- Supports one nickel tab, 5 mm wide and 0.1 mm thick, while a 9 x 9 mm steel pad presses it flat.
- Seat: an insulating block 10 mm wide, with 14 mm of flat in front of an upright shoulder 7 mm high. Datum: the foot of that shoulder.
- The tab lies 10 mm above the seat. The pad covers 4 to 13 mm in front of the shoulder; a 3 mm rubber sole clamps the tab just behind the pad.
- An M3 screw comes up through the seat, 7 mm in front of the shoulder.
- The next anvil, at the cell's other pole, is centred 13 mm away; keep at least 3 mm of air between them.
- Load: 100 N if one pad takes the whole stroke.
- 80 a year.

The face must stay flat and unmarked under repeated pressing, so I use O1 tool steel, hardened and ground to height. Grinding sets the 10 mm that fixes the tab's level.

In plan it is 9 x 14 mm. The width matches the pad and leaves 4 mm of air to the neighbour at 13 mm pitch. The length fills the seat, so the pad lands 1 mm inside the front edge and the clamping sole also finds steel behind it.

Under 100 N the seat sees 100 / (9 x 14) = 0.8 MPa, which is light for an insulating block.

One M3 thread, 6 mm deep, holds it from below. Its tap drill stops 2.5 mm under the working face, so no hole breaks the surface where the tab is pressed. The flat back bears on the shoulder and keeps the anvil from turning on its single screw. Upright corners are rounded 1 mm.

CAD program (CadQuery, mm):

```python
"""Anvil."""

import cadquery as cq

PITCH = {3: 0.5, 4: 0.7, 5: 0.8, 6: 1, 8: 1.25}
TAB_Z = 826
PAD_W = 9
BASE_LO = 802
BASE_T = 12
BASE_TOP = BASE_LO + BASE_T
DIE_L = 14
DIE_RISE = 2
DIE_H = TAB_Z - BASE_TOP - DIE_RISE


def drill(spot, d, depth):
    return cq.Workplane("XY", origin=spot).circle(d / 2).extrude(depth)


def tap(spot, m, depth):
    """A blind thread, with the tap drill three pitches deeper."""
    return drill(spot, m, depth).union(
        drill(spot, round(m - PITCH[m], 1), depth + 3 * PITCH[m])
    )


anvil = (
    cq.Workplane("XY", origin=(0, -DIE_L / 2, 0))
    .rect(PAD_W, DIE_L)
    .extrude(DIE_H)
    .edges("|Z")
    .fillet(1)
    .cut(tap((0, -DIE_L / 2, 0), 3, 6))
)

result = anvil
```
